Pilots reach the electronics and wing screws of a flying wing through this lid. x is aft from the nose, z up from the ground, in mm.

- Seat: z 55. Half width 66.5 from x 418 to 509, then 47 at 555, 38 at 596, 36 at 633. The recess opens upward by 2°; behind x 500 its walls also lean 8° aft about z 68.
- Outside: flush with the body, z 95 in front falling to 69.
- In front, the body has a pocket 28.4 wide, from x 409 to 418, closed above at z 85.5.
- Behind, a fixed keeper 20 wide starts at x 627.5, z 57 to 60.
- The catch unit is 12.6 wide, x 570 to 621, with its glue face up at z 58. Its finger tab, 12 x 3 at x 611, stands 24.5 above that face and slides 4.5 forward. The bolt that moves with it is 3 wide behind the unit and reaches x 630.5, under the keeper, with its top at z 56.3.
- Below: leads up to z 73; the battery, 43 wide, reaches x 427.5 at z 75.
- Opens without tools. 10,000 a year.

A lid this size should weigh little and survive being dropped, so it is steam-moulded in expanded polypropylene. Its top follows the body and its hollow follows the top, leaving about 10 to 12 mm of foam over the leads.

One latch is enough if the front edge hooks in. A tongue 28 mm wide, 6 thick and 8 long goes under the pocket's roof. The lid then swings down about it, and its rear walls lean aft with the recess so that they don't jam on that arc. All round it stands 0.3 mm off the recess.

A flat at z 58 takes the catch unit, and a slit through the top gives its tab the full 4.5 mm of travel. The underside is relieved round the keeper, and in front where the battery slides under. All the rooms in the underside open downward, so one core forms them.

The model, in FreeCAD:

```python
"""Rear hatch."""

import math

import FreeCAD as App
import Part
from FreeCAD import Vector

LENGTH = 710
SEAM = 43  # height of the glued seam between the fuselage halves, and of the motor's axis
DRAFT, LEAST_DRAFT = 2, 1
SHUT_DRAFT = 3  # of walls that run out of a piece, where the mould's halves shut on each other
GAP = 0.3  # between foam pieces that come apart
CHINE = [(0, 10.5, 32), (13, 20, 33.3), (25, 26.5, 34.5), (42, 34.5, 36.2), (60, 40.5, 38), (83, 46, 40.3), (106, 49.5, 42.4), (130, 51.5, SEAM),
         (209, 55.5, SEAM), (254, 61, SEAM), (300, 69.5, SEAM), (346, 80.5, SEAM), (360, 84.5, SEAM), (369, 89, SEAM), (375.5, 94, SEAM),
         (378.5, 99, SEAM), (380, 106, SEAM), (383, 118, SEAM), (389, 127, SEAM), (400, 130, SEAM), (LENGTH, 130, SEAM)]
BACK = [(0, 40.5, 4, 40.3, 7, 39, 9, 37.4, 36, 34.5),
        (13, 50.5, 7.5, 50, 13, 47.5, 17, 43.5, 41, 38),
        (42, 67.5, 14, 66.5, 23, 60, 29, 54, 49, 43.5),
        (83, 85, 21, 84, 31, 75, 38.5, 65, 58, 50),
        (134, 98, 26, 97, 36, 86, 43.5, 73, 64, 54),
        (190, 108, 28, 107.5, 38.5, 92, 47.5, 76, 65, 54),
        (260, 112, 29, 111.5, 40, 93, 49.5, 75, 59, 49),
        (330, 108, 29, 107, 41, 91, 52, 70, 53, 47),
        (372, 102.5, 29, 101, 43, 85, 57, 66, 50, 46.5),
        (380, 101.5, 29, 100, 44, 83.5, 60, 65, 49.5, 46),
        (390, 100, 29, 98, 45, 82, 65, 64, 50.5, 49),
        (417, 95.5, 28, 93, 48, 78.5, 73, 64, 54.5, 54),
        (460, 89.5, 27, 87.5, 50, 76, 75, 65, 56.5, 56.5),
        (540, 79, 25, 77.5, 48, 69, 73, 58, 52, 52),
        (612, 70.5, 20, 69.5, 40, 61, 63, 51, 44.5, 44.5),
        (660, 66.5, 14, 66, 28, 56, 46, 47.5, 44.5, 44.5),
        (690, 63.5, 12, 63, 23, 52, 32, 45, 44.5, 44.5),
        (LENGTH, 61.5, 11, 61, 18, 51, 20, 44.5, 44.5, 44.5)]
BELLY = [(0, 23.5, 4, 23.7, 7, 25, 9, 26.6, 28, 29.5),
         (13, 19.5, 7.5, 19.8, 13, 22, 17, 25, 27, 29.5),
         (42, 16.5, 13, 16.8, 23, 20, 29, 24, 27.5, 31.5),
         (83, 15.5, 16, 15.8, 30, 19.5, 38.5, 25, 29.5, 35),
         (134, 15, 17, 15.3, 32, 19, 43.5, 26, 31, 37),
         (260, 14, 18, 14.3, 34, 18.5, 49, 27, 34, 39),
         (330, 13, 18, 13, 36, 18, 53, 27, 36.5, 40),
         (372, 12, 18, 12, 38, 17, 58, 27, 38.5, 40.5),
         (380, 12, 18, 12, 38, 17, 60, 28, 39, 41),
         (390, 11.5, 18, 11.5, 39, 17, 65, 30, 38.5, 39.5),
         (417, 11, 19, 11, 42, 17, 73, 32, 36.5, 36.5),
         (460, 11, 19, 11, 43, 17, 75, 32, 35, 35),
         (540, 13, 19, 13, 42, 19.5, 73, 35, 37.5, 37.5),
         (612, 18, 16, 18, 36, 26, 63, 39, 41.5, 41.5),
         (660, 21.5, 14, 22, 28, 32, 46, 40, 41.5, 41.5),
         (690, 23.5, 12, 24, 23, 34, 32, 41, 41.5, 41.5),
         (LENGTH, 24.5, 11, 25, 18, 35, 20, 41.5, 41.5, 41.5)]
ROOT_LE = 380
REAR_HATCH = [(418, 66.5, 26), (509, 66.5, 14), (555, 47, 130), (596, 38, 130), (633, 36, 17)]
REAR_SEAT = 55
REAR_LEAN, REAR_LEAN_FROM, REAR_LEAN_Z = 8, 500, 68  # behind this station its walls lean aft about that height, so that it swings out on its tongue
REAR_HOLLOW = [(427, 55, 46, 45), (434, 82, 52, 24), (460, 79, 59, 26), (505, 74, 59, 26), (550, 68, 40, 22), (558, 66, 38, 20), (568, 55, 35, 34)]
TONGUE_W = 28
TONGUE_T = 6
TONGUE_L = 8
REAR_TONGUE_Z = 79.5  # underside
PACK_WAY, PACK_WAY_HALF, PACK_WAY_Z = (309.5, 436), 26.6, 78.5  # lets the battery slide aft under the bridge between the hatches
CATCH_Z = 58
CATCH_TAB_X = -22
CATCH_TAB_L = 12
CATCH_TAB_T = 3
CATCH_CASE_X, CATCH_WALL, CATCH_BOLT = (-61, -12), 1.5, (6, 3.6)
CATCH_PLAY = 0.2
CATCH_TRAVEL = 4.5
KEEPER_X, KEEPER_W, KEEPER_T, KEEPER_CLEAR = (-5.5, 20), 20, 3, 0.8  # it reaches in under the hatch, that far over the nose of the catch's bolt
CATCH_HALF = CATCH_BOLT[0] / 2 + CATCH_PLAY + CATCH_WALL
LID_X, LID_HALF = (CATCH_CASE_X[0] - CATCH_WALL - 0.1, CATCH_CASE_X[1]), CATCH_HALF + CATCH_WALL + 0.1
BOLT_TOP = -CATCH_WALL - CATCH_PLAY
KEEPER_UNDER = BOLT_TOP + KEEPER_CLEAR
HATCH_END = REAR_HATCH[-1][0]


def tan(angle):
    return math.tan(math.radians(angle))


def faired(rows, x):
    """The row at x, on fair curves that pass through the given rows and never overshoot them."""
    k = min(max(sum(row[0] <= x for row in rows) - 1, 0), len(rows) - 2)
    step = rows[k + 1][0] - rows[k][0]
    t = (x - rows[k][0]) / step

    def slope(i, column):
        near = [(b[column] - a[column], b[0] - a[0]) for a, b in zip(rows[max(i - 1, 0):], rows[max(i - 1, 0) + 1:i + 2])]
        (rise_a, run_a), (rise_b, run_b) = near[0], near[-1]
        if rise_a * rise_b <= 0:
            return 0
        return 3 * (run_a + run_b) / ((run_a + 2 * run_b) * run_a / rise_a + (2 * run_a + run_b) * run_b / rise_b)

    return (x, *((1 + 2 * t) * (1 - t) ** 2 * rows[k][c] + t * (1 - t) ** 2 * step * slope(k, c)
                 + t * t * (3 - 2 * t) * rows[k + 1][c] + t * t * (t - 1) * step * slope(k + 1, c) for c in range(1, len(rows[0]))))


def guided(points):
    """A cubic spline drawn by its guide points."""
    n = len(points) - 3
    curve = Part.BSplineCurve()
    curve.buildFromPolesMultsKnots(points, [4] + [1] * (n - 1) + [4], [float(k) for k in range(n + 1)], False, 3)
    return curve.toShape()


def both_sides(half):
    """A whole outline from its right half, front to rear."""
    return [*((x, -y, r) for x, y, r in half), *reversed(half)]


def rectangle(x0, x1, y0, y1, radius=0):
    return [(x0, y0, radius), (x1, y0, radius), (x1, y1, radius), (x0, y1, radius)]


def outline(points, z, grow=0):
    """A wire at height z through counterclockwise corners (x, y, radius), grown by grow."""
    corners = []
    for (x0, y0, _), (x, y, radius), (x1, y1, _) in zip(points[-1:] + points[:-1], points, points[1:] + points[:1]):
        a = Vector(x - x0, y - y0, 0).normalize()
        b = Vector(x1 - x, y1 - y, 0).normalize()
        turn = math.atan2(a.cross(b).z, a.dot(b))
        corner = Vector(x, y, z) + (Vector(a.y, -a.x, 0) + a * math.tan(turn / 2)) * grow
        if radius:
            r = radius + math.copysign(1, turn) * grow
            reach = r * math.tan(abs(turn) / 2)
            middle = corner + (b - a).normalize() * (r / math.cos(turn / 2) - r)
            corners.append((corner - a * reach, middle, corner + b * reach))
        else:
            corners.append((corner,))
    edges = []
    for here, following in zip(corners, corners[1:] + corners[:1]):
        if len(here) == 3:
            edges.append(Part.Arc(*here).toShape())
        edges.append(Part.makeLine(here[-1], following[0]))
    return Part.Wire(edges)


def drafted(points, z0, z1, draft=DRAFT, grow=0):
    """An outline at z0, grown by grow, and drawn to z1; it narrows on its way by draft."""
    return Part.makeLoft([outline(points, z0, grow), outline(points, z1, grow - abs(z1 - z0) * tan(draft))], True, True)


def fuselage_section(x):
    _, wide, mid = faired(CHINE, x)
    back, belly = faired(BACK, x), faired(BELLY, x)
    edge = min(back[-1] - mid, mid - belly[-1]) / 2

    def guides(row, way):
        _, centre, y1, z1, y2, z2, y3, z3, inner, outer = row
        return [(y1 / 2, centre), (y1, z1), (y2, z2), (y3, z3), (y3 + 0.5 * (wide - y3), inner), (y3 + 0.85 * (wide - y3), outer), (wide - 0.2, mid + way * edge)]

    side = [(0, belly[1]), *guides(belly, -1), (wide + 0.1, mid), *reversed(guides(back, 1))]
    return Part.Wire([guided([Vector(x, y, z) for y, z in [*side, (0, back[1]), *((-y, z) for y, z in reversed(side))]])])


def skin():
    """The fuselage's outer body, lofted through sections that lie closest where the chine turns."""
    fine = [k / 10 for k in range(10 * LENGTH + 1)]
    marks = [(x, 1.5 * faired(CHINE, x)[1], 60 * math.atan((x - ROOT_LE) / 15)) for x in fine]
    run = [0]
    for a, b in zip(marks, marks[1:]):
        run.append(run[-1] + math.dist(a, b))
    count = 64
    stations = [next(x for x, way in zip(fine, run) if way > run[-1] * k / count - 1e-6) for k in range(count + 1)]
    return Part.makeLoft([fuselage_section(x) for x in stations], True, False, False, 8)


def across(x0, x1, half, radius=0):
    return rectangle(x0, x1, -half, half, radius)


def seat(gap=0):
    """The recess that a hatch lies in; with a gap, the room that the hatch takes."""
    high = 60
    sections = []
    for z in (REAR_SEAT, REAR_SEAT + high):
        points = both_sides([(x + (x > REAR_LEAN_FROM) * (z - REAR_LEAN_Z) * tan(REAR_LEAN), y, r) for x, y, r in REAR_HATCH])
        sections.append(outline(points, z, (z - REAR_SEAT) * tan(DRAFT) - gap))
    return Part.makeLoft(sections, True, True)


def hollow(rows, z):
    """A room with sloping walls, open downward at z."""
    return Part.makeLoft([Part.makePolygon([Vector(x, -low, z), Vector(x, low, z), Vector(x, high, ceiling), Vector(x, -high, ceiling), Vector(x, -low, z)])
                          for x, ceiling, low, high in rows], True, True)


def pack_way():
    return drafted(across(*PACK_WAY, PACK_WAY_HALF), SEAM - 1, PACK_WAY_Z, SHUT_DRAFT)


def tongue():
    x = REAR_HATCH[0][0]
    return drafted(across(x - TONGUE_L, x + 3, TONGUE_W / 2, 2), REAR_TONGUE_Z + TONGUE_T, REAR_TONGUE_Z - 0.5)


def hatch_body():
    return skin().common(seat(GAP)).fuse(tongue()).removeSplitter()


def hatch_outside():
    """The slit for the catch's tab."""
    x, z = HATCH_END + CATCH_TAB_X, CATCH_Z
    return [drafted(across(x - CATCH_TAB_L / 2 - CATCH_TRAVEL, x + CATCH_TAB_L / 2, CATCH_TAB_T / 2), z + 20, z - 1, LEAST_DRAFT, grow=0.6)]


def hatch_inside():
    x, z, rear = REAR_HATCH[0][0], REAR_SEAT, HATCH_END
    catch_top, keeper_top = CATCH_Z, CATCH_Z + KEEPER_UNDER + KEEPER_T + 0.5
    return [hollow([(row[0], row[1] - 0.5, *row[2:]) for row in REAR_HOLLOW], z - 1),
            drafted(across(x - TONGUE_L - 3, x + 24, TONGUE_W / 2 + 2), z - 1, REAR_TONGUE_Z),
            drafted(across(rear + LID_X[0], rear + 5, LID_HALF), z - 1, catch_top, grow=0.2 + (catch_top - z) * tan(DRAFT)),
            drafted(across(rear + KEEPER_X[0] - 1.5, rear + 5, KEEPER_W / 2), z - 1, keeper_top, grow=0.7 + (keeper_top - z) * tan(DRAFT)),
            pack_way()]


lid = hatch_body()
for room in (*hatch_outside(), *hatch_inside()):
    lid = lid.cut(room)

result = lid.removeSplitter()
Part.show(result)
```
